- Fixes a thermocouple bead to a silicon wafer, in close thermal contact but with no metal touching the silicon.
- Datum: middle of the wafer's polished front, z up, lead arriving from −x.
- The wafer has a pocket at the datum: 3 mm across, 0.4 mm deep, 0.1 mm floor radius.
- Bead: 0.4 mm across, centre at (1, 0, −0.1).
- Two bare 0.2 mm wires run to it from (−3, ±0.29, 0.76).
- Insulated lead: 1.3 mm across, axis at z = 0.8, ending at x = −3. Its outer braid ends at x = −4 and must be held so that it can't fray.
- Height limit: 3 mm above the front.
- The lead's drag is taken elsewhere; heating and cooling between 20 and 510 °C is the load here.
- 1,000 a year.

Heat cycling on silicon rules out anything that expands much more than it does. I use a fine alumina-silica refractory cement, put on as paste where it belongs, then dried and baked. It insulates the wires and fills the pocket, which keys it sideways.

Above the face it is a mound with a 10 × 5 mm round-ended foot, centred 2.5 mm toward the lead. It therefore reaches from x = −7.5 to 2.5. That buries the bead, all the bare wire and, under the sloping end, about 3 mm of braid, and laps at least 1 mm past the pocket's edge all round.

The mound is 2.2 mm high, which puts 0.75 mm of cement over the lead and stays under the 3 mm limit. The sides lean in by 15° and the top edge is rounded to 0.8 mm, a shape that paste takes easily and that has no thin lip to chip.

CAD program (build123d, mm):

```python
"""Bond."""

from build123d import *

POCKET_D, POCKET_DEPTH, POCKET_R = 3, 0.4, 0.1  # takes the junction; its wall is ground straight, with no undercut
BOND_AT, BOND_L, BOND_W = 2.5, 10, 5  # cement over bead, bare cores and the braid's end
DAB_H, DAB_SLOPE, DAB_R = 2.2, 15, 0.8  # domed dabs, with a level top
LEAD_D = 1.3
LEAD_Z = 0.8
INSULATION_END = 3
CORE_D, CORE_PITCH, TIP_PITCH = 0.2, 0.6, 0.24  # the lead's own cores, bare for 20 diameters
BEAD_D, BEAD_AT = 0.4, (1, 0, -0.1)  # their weld lies in the pocket, a skin of cement off the silicon
BELOW = (Align.CENTER, Align.CENTER, Align.MAX)


def pocket():
    with BuildPart(mode=Mode.PRIVATE) as room:
        Cylinder(POCKET_D / 2, POCKET_DEPTH, align=BELOW)
        fillet(room.edges().group_by(Axis.Z)[0], POCKET_R)
    return room.part


def dab(length, width):
    """Rounded mound of cement on the wafer's front."""
    with BuildPart(mode=Mode.PRIVATE) as cement:
        with BuildSketch():
            SlotOverall(length, width)
        extrude(amount=DAB_H, taper=DAB_SLOPE)
        fillet(cement.edges().group_by(Axis.Z)[-1], DAB_R)
    return cement.part


with BuildPart() as bond:
    add(pocket())
    with Locations((-BOND_AT, 0)):
        add(dab(BOND_L, BOND_W))
    # room of the braid, the two cores and the bead
    with BuildSketch(Plane.YZ.offset(-INSULATION_END)), Locations((0, LEAD_Z)):
        Circle(LEAD_D / 2)
    extrude(amount=-BOND_L, mode=Mode.SUBTRACT)
    for side in (-1, 1):
        start = Vector(-INSULATION_END - CORE_D, side * CORE_PITCH / 2, LEAD_Z)
        run = Vector(BEAD_AT) + (0, side * TIP_PITCH / 2, 0) - start
        with BuildSketch(Plane(start, z_dir=run)):
            Circle(CORE_D / 2)
        extrude(amount=run.length, mode=Mode.SUBTRACT)
    with Locations(BEAD_AT):
        Sphere(BEAD_D / 2, mode=Mode.SUBTRACT)

result = bond.part
```
